Below a manipulator's slew bearing, an M80x2 locknut of 105 mm diameter sets the preload, but a spanner can't reach it where the bearing ends. Measured down from the pedestal flange's top face, the lower bearing's inner ring ends at 20 mm and the access opening in the pedestal starts at 45 mm. Your part sits on the 80 mm threaded spindle and carries the nut's force to that inner ring, up to 20 kN, turning with both. The spindle's thread ends at 71 mm and the nut is 18 mm thick. It runs in grease, out of sight. We need 40 a year.

The nut has to start below 45 mm and finish above 71 mm, so the spacer must be between 25 and 33 mm long. I make it 30 mm, which puts the nut at 50 to 68 mm, wholly inside the opening.

It is a plain ring turned from S355, with both end faces cut square so that the nut doesn't tilt the bearing. The 80.3 mm bore slides over the thread with 0.15 mm of room a side. The 95 mm outside stays within the nut's 105 mm. After the 1 mm chamfers each face has about 1,470 mm², so 20 kN presses with 14 MPa.

The part in OpenSCAD (millimetres):

```openscad
// Slew spacer. z = 0 is the end on the bearing's inner ring, 20 mm below the pedestal flange's top face; z runs down toward the nut.

$fn = 192;

SLEW_BEARING = [80, 125, 29, 22];  // 32016 X: bore, outside, width, cup
SLEW_SPACER = [SLEW_BEARING[0] + 0.3, 95, 30];  // brings the locknut down into the hand hole: bore, outside, length

// Half the section of a ring, as radius and height, with its four corners chamfered.
module half_section(bore, outside, length, edge) {
    inner = bore / 2;
    outer = outside / 2;
    polygon([
        [inner + edge, 0],
        [outer - edge, 0],
        [outer, edge],
        [outer, length - edge],
        [outer - edge, length],
        [inner + edge, length],
        [inner, length - edge],
        [inner, edge]
    ]);
}

module ring(bore, outside, length, edge = 0.5) {
    rotate_extrude()
        half_section(bore, outside, length, edge);
}

ring(SLEW_SPACER[0], SLEW_SPACER[1], SLEW_SPACER[2], 1);
```
